This is the fixed rail of a small motorised slide; a 50 mm long carriage runs along it for 101.6 mm between end pegs 3 mm high, beside which switches trip at 3.8 mm. Measured from the underside and the centre plane, the carriage's pads slide on 45° faces that meet 17.6 mm out and 16.4 mm up, and its middle hangs between them down to 15.5 mm, 14 mm wide there and widening upward at 45°. Both ends take a plate with two 10-32 screws, 11.43 mm out and 10.5 mm up; at the motor end two 3 mm pins, 4.5 mm out and 8.5 mm up, also reach in 4 mm. Clamps from either side press down 4.2 mm up, with lips 2.15 mm thick that reach in to 15 mm. Two 1 mm wires must pass underneath from end to end. The load is 164 N with 5.1 N m of roll, plus, while the carriage stands still, a push of 89 N along or across the rail, 62 mm up, which across it adds 4.1 N m of roll; all this in air from -18 to 82 °C. Mass matters, and 400 are needed a year, plus as many of a shorter one.

The rail needs one section along its whole length, low mass and two accurate ways. I extrude it in 6061-T6, so a single die also serves the shorter rail, then saw it and mill the ways and ends. Anodising gives the pads a hard face to run on.

Carriage, travel and switch points use 50 + 101.6 + 7.6 = 159.2 mm; a length of 165.1 mm leaves about 3 mm spare at each end. The section is an H, 33 mm wide at the foot and 19.1 mm high, with a 5.4 mm web. Its upper channel clears the carriage's middle. The lower one has two small shelves that keep the wires off the bench.

Flank grooves 2.4 mm high take the clamp lips. The ways' sharp edges are cut back 0.4 mm, and the far ends are chamfered to lead the pads on. The pin holes are 3.02 mm and 5.5 mm deep, so the pins slip in and don't bottom.

The model, in CadQuery:

```python
"""Lower base."""

import math
import cadquery as cq

TRAVEL_X = 101.6
BASE_EXTRA = 63.5  # a base is so much longer than its travel
BASE_X = TRAVEL_X + BASE_EXTRA
UNF10 = (4.826, 0.794, 4.05)  # 10-32 UNF
DRILL_POINT = 140  # carbide drills leave this cone in blind holes
LEAD_IN = 0.3  # chamfer at the pin holes and the ways' far ends
FOOT_Y = 16.5
GROOVE_Y, GROOVE_Z0, GROOVE_Z1 = 14.6, 4.2, 6.6  # takes the clamps' lips
RIB_Z = 7.4  # the flank leans in above this
NECK_Y = 14.9
WAY_Y, WAY_Z = 17.6, 16.4  # where the two 45 degree faces of a way would meet
WAY_LAND = 0.4  # cut off that edge
WAY_RISE = WAY_Y - NECK_Y
RAIL_Z = WAY_Z + WAY_RISE
RAIL_IN_Y = 12.2
CHANNEL_Y = 7.7
WEB_Z0, WEB_Z1 = 5.8, 11.2  # web and lower channel
SHELF_Y, SHELF_Z0, SHELF_Z1 = 4.2, 1.8, 3.2  # carries the far switch's wires
DIE_R = 0.4  # corners of the extrusion
END_SCREW_Y, END_SCREW_Z = 11.43, 10.5
END_THREAD_DEEP, END_DRILL_DEEP = 14.5, 17
DOWEL_SLIP = 3.02
DOWEL_DEEP = 5.5
BASE_DOWEL_Y, BASE_DOWEL_Z = 4.5, 8.5
BOTH = (-1, 1)


def facing(x, way):
    """A work plane on an end face, with the face's outward normal and its y upward."""
    return cq.Workplane(cq.Plane(origin=(x, 0, 0), xDir=(0, way, 0), normal=(way, 0, 0)))


def mirrored(half):
    """A closed outline from its half on the positive side."""
    return [*half, *((-a, b) for a, b in reversed(half))]


def drilled(d, depth, point=DRILL_POINT, mouth=0.0, thread=None):
    """What a drill takes out below z = 0. mouth: its chamfer; thread: diameter and depth of a tapped length."""
    r = d / 2
    top = thread[0] / 2 if thread else r
    rim = [(top, -mouth), (top + mouth, 0)] if mouth else [(top, 0)]
    step = [(r, -thread[1]), (top, -thread[1])] if thread else []
    tip = -depth - r / math.tan(math.radians(point / 2))
    return (
        cq.Workplane("XZ")
        .polyline([(0, 0), (0, tip), (r, -depth), *step, *rim])
        .close()
        .revolve(360, (0, 0, 0), (0, 1, 0))
        .val()
    )


def tapped(thread, depth, drill_depth, mouth=0.0):
    return drilled(thread[2], drill_depth, mouth=mouth, thread=(thread[0], depth))


def base_outline():
    """Half of the base's section."""
    return [
        (CHANNEL_Y, WEB_Z0), (CHANNEL_Y, SHELF_Z1), (SHELF_Y, SHELF_Z1), (SHELF_Y, SHELF_Z0), (CHANNEL_Y, SHELF_Z0), (CHANNEL_Y, 0),
        (FOOT_Y, 0), (FOOT_Y, GROOVE_Z0), (GROOVE_Y, GROOVE_Z0), (GROOVE_Y, GROOVE_Z1), (FOOT_Y, GROOVE_Z1),
        (FOOT_Y, RIB_Z), (NECK_Y, RIB_Z + FOOT_Y - NECK_Y), (NECK_Y, WAY_Z - WAY_RISE),
        (WAY_Y - WAY_LAND, WAY_Z - WAY_LAND), (WAY_Y - WAY_LAND, WAY_Z + WAY_LAND), (NECK_Y, RAIL_Z),
        (RAIL_IN_Y, RAIL_Z), (CHANNEL_Y, RAIL_Z - RAIL_IN_Y + CHANNEL_Y), (CHANNEL_Y, WEB_Z1),
    ]


def base_section():
    outline = mirrored(base_outline())
    return (
        cq.Sketch()
        .polygon([*outline, outline[0]])
        .vertices()
        .filter(lambda v: abs(v.Center().x) < RAIL_IN_Y + DIE_R or v.Center().y < GROOVE_Z0 / 2)
        .fillet(DIE_R)
        .reset()
    )


length = BASE_X

rail = (
    cq.Workplane("YZ")
    .placeSketch(base_section())
    .extrude(length)
    .faces(">X")
    .edges()
    .filter(lambda e: abs(e.Center().y) > NECK_Y + DIE_R and e.Center().z > WAY_Z - WAY_RISE)
    .chamfer(LEAD_IN)  # leads the pads on
)

end_screw = tapped(UNF10, END_THREAD_DEEP, END_DRILL_DEEP)
for x, way in ((0, -1), (length, 1)):
    rail = (
        rail.copyWorkplane(facing(x, way))
        .pushPoints([(s * END_SCREW_Y, END_SCREW_Z) for s in BOTH])
        .cutEach(lambda loc: end_screw.moved(loc), True)
    )

dowel = drilled(DOWEL_SLIP, DOWEL_DEEP, mouth=LEAD_IN)
rail = (
    rail.copyWorkplane(facing(0, -1))
    .pushPoints([(s * BASE_DOWEL_Y, BASE_DOWEL_Z) for s in BOTH])
    .cutEach(lambda loc: dowel.moved(loc), True)
)

result = rail
```
